Two fuselage shells, 1.5 mm thick, meet edge to edge along a drone's belly, and something inside must join them between the payload hatch, which ends at x 454, and the rear hatch, which starts at x 1,454. The belly's outer face lies 241 mm above ground as far as x 1,000, then climbs smoothly through 255 at x 1,115, 286 at 1,220 and 319 at 1,340 to 334 at 1,440, and rises 3° to either side of the seam. Cross frames at x 636, 880, 1,128 and 1,330 stand over the joint with notches 24.4 wide that leave 1.1 mm of height; another frame, without a notch, ends at x 462. Drain holes of 8 mm lie 18 mm from the seam. A petrol tank stands over the seam between the frames at x 636 and 880, and its hose runs on aft to the engine. Sixty aircraft a year, each with one such joint.

A butt joint would have only the sheet's 1.5 mm edge to glue. A strip 24 mm wide gives each shell a lap of 12 mm, eight times as much, and still stays 2 mm clear of the drain holes.

It has to follow both the climb of the belly and its shallow 3° vee, so a flat strip would not lie down. I vacuum-form polycarbonate to the belly's inner shape and trim the strip from it. The same plastic as the shells takes the same glue and stretches with them in the heat. At 1 mm it passes under the frames' notches.

It runs in one piece from x 463, just behind the frame without a notch, to x 1,440, short of the rear hatch. A glue gap of 0.05 mm is left to the shells.

A bare strip would not be fit to lie under the tank: petrol cracks polycarbonate that is under stress, and a leak would gather in the vee. So before it goes in, its upper face and edges get the same two-part polyurethane paint as the shells. Only the bands under the frames stay masked, since just 0.05 mm is free above the strip there, and glue must fill those notches. Once the glue has set, and before the shells go on, a brush of the same paint covers any plastic still bare beside the frames.

CAD program (CadQuery, mm):

```python
"""Belly seam strip."""

import math

import cadquery as cq

BOND = 0.05
WALL = 1.5
CROWN = 3  # back and belly fall away from the centre seam, as draft
HALF_WIDTH, BELLY, BACK = 95, 241, 454
TAIL_HALF_WIDTH, TAIL_BELLY, TAIL_END = 58, 334, 1609
HULL = [  # x, half width, belly, back, upper and lower corner radius
    (0, 11, 286, 326, 9, 9),
    (4, 25, 273, 340, 21, 19),
    (18, 43, 259, 360, 35, 28),
    (58, 67, 247, 389, 46, 30),
    (110, 82, 243, 413, 48, 28),
    (170, 90, BELLY, 431, 44, 25),
    (260, 94, BELLY, 448, 34, 22),
    (380, HALF_WIDTH, BELLY, BACK, 26, 22),
    (1000, HALF_WIDTH, BELLY, BACK, 26, 22),
    (1115, HALF_WIDTH, 255, BACK, 26, 22),
    (1220, 88, 286, BACK, 26, 22),
    (1340, 71, 319, BACK, 25, 18),
    (1440, TAIL_HALF_WIDTH, TAIL_BELLY, BACK, 24, 14),
    (TAIL_END, TAIL_HALF_WIDTH, TAIL_BELLY, BACK, 24, 14),
]
HULL_LOFTS = [(0, 7, 26), (7, 8, 1), (8, 12, 14), (12, 13, 1)]  # first row, last row, spans
SEAM_WIDTH, SEAM_THICK = 24, 1  # strips inside the seam, which both halves lap
SEAM_STRIPS = {"nose": (0, 144), "back": (804, 1605), "belly": (463, 1440)}


def sin(a):
    return math.sin(math.radians(a))


def cos(a):
    return math.cos(math.radians(a))


def tan(a):
    return math.tan(math.radians(a))


def block(x, y, z):
    return cq.Workplane("XY", origin=(x[0], y[0], z[0])).box(x[1] - x[0], y[1] - y[0], z[1] - z[0], centered=False)


HULL_STEPS = [math.hypot(b[0] - a[0], 2 * max(abs(v - u) for u, v in zip(a[1:4], b[1:4]))) for a, b in zip(HULL, HULL[1:])]
HULL_RUN = [sum(HULL_STEPS[:i]) for i in range(len(HULL))]
HULL_RATES = [[(v - u) / h for u, v in zip(a, b)] for a, b, h in zip(HULL, HULL[1:], HULL_STEPS)]
HULL_SLOPES = [HULL_RATES[0], *([2 * p * q / (p + q) if p * q > 0 else 0 for p, q in zip(a, b)] for a, b in zip(HULL_RATES, HULL_RATES[1:])), HULL_RATES[-1]]


def hull_row(s, wall):
    """The row at run s along smooth curves through the rows, wall inside the outer face."""
    k = min(max(sum(run <= s for run in HULL_RUN) - 1, 0), len(HULL_STEPS) - 1)
    h = HULL_STEPS[k]
    t = (s - HULL_RUN[k]) / h
    ends = list(zip(HULL[k], HULL[k + 1], HULL_SLOPES[k], HULL_SLOPES[k + 1]))
    row = [(1 + 2 * t) * (1 - t) ** 2 * a + t * (1 - t) ** 2 * h * p + t * t * (3 - 2 * t) * b + t * t * (t - 1) * h * q for a, b, p, q in ends]
    rate = [6 * t * (1 - t) * (b - a) / h + (1 - t) * (1 - 3 * t) * p + t * (3 * t - 2) * q for a, b, p, q in ends]
    inner = [row[i] + side * wall * math.hypot(1, rate[i] / rate[0]) for i, side in ((1, -1), (2, 1), (3, -1))]
    return (row[0], *inner, row[4] - wall, row[5] - wall)


def hull_wire(row):
    """A whole section."""
    x, half, belly, back, upper, lower = row
    top, bottom = back - (half - upper) * tan(CROWN) - upper / cos(CROWN), belly + (half - lower) * tan(CROWN) + lower / cos(CROWN)
    corner = lambda r, z, angles: [(half - r + r * cos(a), z + r * sin(a)) for a in angles]
    turn = 90 - CROWN
    side = [corner(upper, top, (turn, turn / 2, 0)), corner(lower, bottom, (0, -turn / 2, -turn))]
    other = [[(-y, z) for y, z in run[::-1]] for run in side[::-1]]
    section = cq.Workplane("YZ", origin=(x, 0, 0)).moveTo(0, back)
    for start, middle, end in side:
        section = section.lineTo(*start).threePointArc(middle, end)
    section = section.lineTo(0, belly)
    for start, middle, end in other:
        section = section.lineTo(*start).threePointArc(middle, end)
    return section.close().val()


def hull_loft(k, wall):
    first, last, spans = HULL_LOFTS[k]
    rows = [hull_row(HULL_RUN[first] + (HULL_RUN[last] - HULL_RUN[first]) * i / spans, wall) for i in range(spans + 1)]
    return cq.Workplane(obj=cq.Solid.makeLoft([hull_wire(row) for row in rows], spans == 1))


SEAM_INSIDE = WALL + BOND + SEAM_THICK
lofts = [1, 2]
heights = (BELLY, TAIL_BELLY + 10)

band = block(SEAM_STRIPS["belly"], (-SEAM_WIDTH / 2, SEAM_WIDTH / 2), heights)
level, rising = [hull_loft(k, WALL + BOND).intersect(band).cut(hull_loft(k, SEAM_INSIDE)) for k in lofts]

result = level.union(rising)  # upper face and edges are painted against petrol, except under the frames
```
